This dome carries four swinging buckets round a centrifuge's axis at 50,000 rpm; 300 are needed a year, each at most 1.7 kg. Heights start at the flat face where a stem meets it from below. The stem has a 29 mm flange and a socket 12.7 mm wide and 16 mm deep, through which an M4 screw rises to 6 mm short of that face. Each bucket is hooked in by hand from below on a cross bar, 29.5 mm long with 4 mm ends, whose axis lies 26.5 mm out and 10.5 mm up. The bar runs through the head of a sprung hanger, 10 mm across and 7.8 mm thick, which reaches 3.9 mm above the bar's axis. In the run the bucket swings level, moves out 0.6 mm and must rest on the dome with 79 kN, while the bar pulls with 2.9 kN. Its 33.4 mm collar is a sphere of radius 31.2 mm about the bar, 22.5 to 31.5 degrees off the bucket's axis. The cap behind is 21.2 mm wide.

Titanium would put this body near 2.2 kg, so it is 7075-T6 at about 1.4 kg. The blank is upset forged to turn the grain outward, the way the arches stretch, then turned and milled on five axes.

Each slot is 22.2 mm wide, for the 21.2 mm cap. The seat shares the collar's sphere of 31.2 mm radius, centred 0.6 mm beyond the bar, and runs on, undercut, below the bucket's axis. Its area is about 210 mm², so the mean pressure is 79,000 / 210 = 376 MPa. I estimate peaks near 900 MPa at the arches, beyond yield, so each body needs a proof spin, at 52,500 rpm, and a limited life: 250 runs at 50,000 rpm, then 1,000 at 45,000 rpm, then scrap.

The bar's grooves are 30 mm across, with 1.5 mm round corners. Their cradles, of 2.05 mm radius, wrap the journals to 10 degrees above centre, so outward pull cannot lift them. A 45 degree ramp leads the bar over the lip. The spigot is 12.71 mm, a light press that only centres the stem.

The model, in CadQuery:

```python
"""Body. Heights here start 62 mm below the flat face where the stem meets it."""

import math
import cadquery as cq

STATIONS = 4
ANGLES = [i * 360 / STATIONS - 90 for i in range(STATIONS)]
PIVOT_R, PIVOT_Z = 26.5, 72.5
SEAT_GAP = 0.6  # the spring gives this much before the collar lands on its seat
SEAT_R = 31.2
SEAT_OUT = 31.5
SEAT_KNEE, SEAT_EASE = 24.5, 2  # the seat shares that sphere, but falls away at its edge and its lower ends, where the load would crowd
SEAT_X = PIVOT_R + SEAT_GAP
BODY_R, TOP_Z, SKIRT_Z, SKIRT_R, HUB_Z, HUB_R = 65, 118.5, 56.5, 57.5, 62, 26
CROWN_R, CROWN_SLOPE, SHOULDER_R = 11.5, 9, 22
FLUTE_R, FLUTE_DEPTH, FLUTE_EDGE = 22, 8.5, 3
SLOT_W, SLOT_FLARE, POCKET_R, CEILING_Z = 22.2, 4.5, 14.6, 81.5
RECESS_R, RECESS_D, RECESS_SLOPE, APEX_R, APEX_ROUND = 34.2, 40.4, 26, 45.2, 10
CHEEK_R, CHEEK_D, CHEEK_ROUND = 53.8, 37, 6
ROOT_R, ROOT_D, ROOT_ROUND = 46.5, 37.6, 4.4
HEADROOM_W, HEADROOM_Z = 12, 86.5
HOOK_IN, HOOK_TOP, HOOK_SPAN, HOOK_ROUND = 23.5, 79.5, 30, 1.5  # hooks for the cross bar, in round-cornered grooves
CRADLE_R, WRAP, BACK = 2.05, 10, 55  # the cradle wraps the journal's outer side and is open behind, so that a skew bar can't bind
LIP_Z, RAMP, ROOF_R, ROOF, ENTRY_R = 75.7, 45, 31, 25, 44  # ramp and roof funnel the bar over the lip
SPIGOT_D, SPIGOT_Z = 12.7, 47.5
SPIGOT_PRESS = 0.01  # a light fit that only centres the stem
TAP_DRILL, TAP_DRILL_DEPTH, TAP_DEPTH = 3.3, 15, 11
SCREW_D = 4
JOURNAL_D = 4


def tan(degrees):
    return math.tan(math.radians(degrees))


def cos(degrees):
    return math.cos(math.radians(degrees))


def on_seat(d, angle):
    """The point at diameter d on the seat's tangent at that angle: radius, and height below the bar."""
    return d / 2, d / 2 * tan(angle) - SEAT_R / cos(angle)


def band(inner):
    """The rounded corner that gives the seat's sphere from SEAT_OUT in to that angle."""
    d = 2 * SEAT_R * (1 / cos(SEAT_OUT) - 1 / cos(inner)) / (tan(SEAT_OUT) - tan(inner))
    return *on_seat(d, SEAT_OUT), SEAT_R


def on_cradle(side, lean, z):
    """The point at height z on the cradle's outer (1) or inner (-1) wall, which leans inward."""
    return PIVOT_R + side * CRADLE_R / cos(lean) - (z - CRADLE_Z - CRADLE_R) * tan(lean), z


SPIGOT_R = (SPIGOT_D + SPIGOT_PRESS) / 2
BODY_TOP = [(0, TOP_Z), (CROWN_R, TOP_Z), (BODY_R, TOP_Z - (BODY_R - CROWN_R) * tan(CROWN_SLOPE), SHOULDER_R)]
BODY_UNDER = [(BODY_R, SKIRT_Z, 2), (SKIRT_R, SKIRT_Z), (HUB_R, HUB_Z, 40), (SPIGOT_R, HUB_Z, 1),
              (SPIGOT_R, SPIGOT_Z + 1.5), (SPIGOT_R - 1, SPIGOT_Z), (0, SPIGOT_Z)]
SEAT_EDGE = on_seat(SLOT_W + 0.8, SEAT_KNEE)
SEAT = [(0, SEAT_X - ROOT_R), (ROOT_D / 2, SEAT_X - ROOT_R), (*on_seat(ROOT_D, SEAT_OUT), ROOT_ROUND), band(SEAT_KNEE),
        (*SEAT_EDGE, 1.5), (SEAT_EDGE[0] - 1, SEAT_EDGE[1] - 2), (0, SEAT_EDGE[1] - 2)]
RECESS = [(RECESS_R, 0), (RECESS_R, RECESS_D / 2 - (APEX_R - RECESS_R) * tan(RECESS_SLOPE), 9), (APEX_R, RECESS_D / 2, APEX_ROUND),
          (CHEEK_R, CHEEK_D / 2, CHEEK_ROUND), (CHEEK_R, SLOT_W / 2), (BODY_R + 0.2, SLOT_W / 2, SLOT_FLARE),
          (BODY_R + 0.2, SLOT_W), (BODY_R + 2, SLOT_W), (BODY_R + 2, 0)]
JOURNAL_R = JOURNAL_D / 2
CRADLE_Z = PIVOT_Z - JOURNAL_R
HEEL, TOE, LIP = on_cradle(-1, BACK, CRADLE_Z), on_cradle(1, WRAP, CRADLE_Z), on_cradle(1, WRAP, LIP_Z)
HOOK = [(*on_cradle(1, WRAP, CRADLE_Z - (TOE[0] - HEEL[0]) / (tan(BACK) - tan(WRAP))), CRADLE_R), (*LIP, 0.4),
        (ENTRY_R, LIP_Z - (ENTRY_R - LIP[0]) * tan(RAMP)), (ENTRY_R, HOOK_TOP + (ENTRY_R - ROOF_R) * tan(ROOF), 3), (ROOF_R, HOOK_TOP, 5),
        (HOOK_IN, HOOK_TOP, JOURNAL_R), (HOOK_IN, CRADLE_Z + (HEEL[0] - HOOK_IN) / tan(BACK), 3)]


def outline(corners):
    points = [c[:2] for c in corners]
    sketch = cq.Sketch().polygon(points + points[:1])
    for x, y, radius in (c for c in corners if len(c) == 3):
        sketch = sketch.reset().vertices(cq.selectors.NearestToPointSelector((x, y, 0))).fillet(radius)
    return sketch.reset()


def fluted_plan():
    return (
        cq.Sketch()
        .circle(BODY_R)
        .parray(BODY_R - FLUTE_DEPTH + FLUTE_R, 180 / STATIONS, 360, STATIONS)
        .circle(FLUTE_R, mode="s")
        .reset()
        .vertices()
        .filter(lambda v: abs(v.Center().y) > 1)
        .fillet(FLUTE_EDGE)
        .reset()
    )


def hook_grooves():
    return (
        cq.Workplane("XZ", origin=(0, HOOK_SPAN / 2, 0))
        .placeSketch(outline(HOOK))
        .extrude(HOOK_SPAN)
        .faces("|Y")
        .edges()
        .fillet(HOOK_ROUND)
    )


def bucket_room():
    """What is milled from the body at the station on +x."""
    # bay for the cap
    bay = (
        cq.Workplane("XY", origin=((POCKET_R + SKIRT_R) / 2, 0, SPIGOT_Z))
        .slot2D(SKIRT_R - POCKET_R, SLOT_W)
        .extrude(CEILING_Z - SPIGOT_Z)
        .faces(">Z")
        .edges()
        .fillet(2)
    )

    # collar recess and arch, open below
    level = cq.Workplane("XY", origin=(0, 0, PIVOT_Z))
    recess = level.placeSketch(outline(RECESS)).revolve(180, (0, 0, 0), (1, 0, 0))
    arch = level.placeSketch(outline(RECESS)).extrude(SPIGOT_Z - PIVOT_Z).mirror("XZ", union=True)

    # the seat
    seated = cq.Workplane(cq.Plane((SEAT_X, 0, PIVOT_Z), (0, 1, 0), (0, 0, 1)))
    seat = seated.placeSketch(outline(SEAT)).revolve(180, (0, 0, 0), (0, -1, 0))
    # it runs on, undercut, in the cheeks below the bucket's axis
    undercut = (
        seated.placeSketch(outline(SEAT))
        .revolve(35, (0, SEAT_EASE, 0), (1, SEAT_EASE, 0))
        .mirror("XZ", union=True)
    )

    # room for the hanger's head while it is hooked in
    r = HEADROOM_W / 2
    trough = (
        cq.Workplane("XY", origin=(0, 0, HEADROOM_Z - r))
        .moveTo(PIVOT_R - r, 0)
        .threePointArc((PIVOT_R - r * cos(45), r * cos(45)), (PIVOT_R, r))
        .lineTo(ENTRY_R, r)
        .threePointArc((ENTRY_R + r * cos(45), r * cos(45)), (ENTRY_R + r, 0))
        .close()
        .revolve(360, (0, 0, 0), (1, 0, 0))
    )

    return bay.union(recess).union(arch).union(seat).union(undercut).union(trough).union(hook_grooves())


body = (
    cq.Workplane("XZ")
    .placeSketch(outline(BODY_TOP + BODY_UNDER))
    .revolve(360, (0, 0, 0), (0, 1, 0))
    .intersect(cq.Workplane("XY").placeSketch(fluted_plan()).extrude(TOP_Z + 1))
)

room = bucket_room()
for angle in ANGLES:
    body = body.cut(room.rotate((0, 0, 0), (0, 0, 1), angle))

body = body.cut(cq.Workplane("XY", origin=(0, 0, SPIGOT_Z)).circle(SCREW_D / 2).extrude(TAP_DEPTH))
body = body.cut(cq.Workplane("XY", origin=(0, 0, SPIGOT_Z)).circle(TAP_DRILL / 2).extrude(TAP_DRILL_DEPTH))

result = body
```
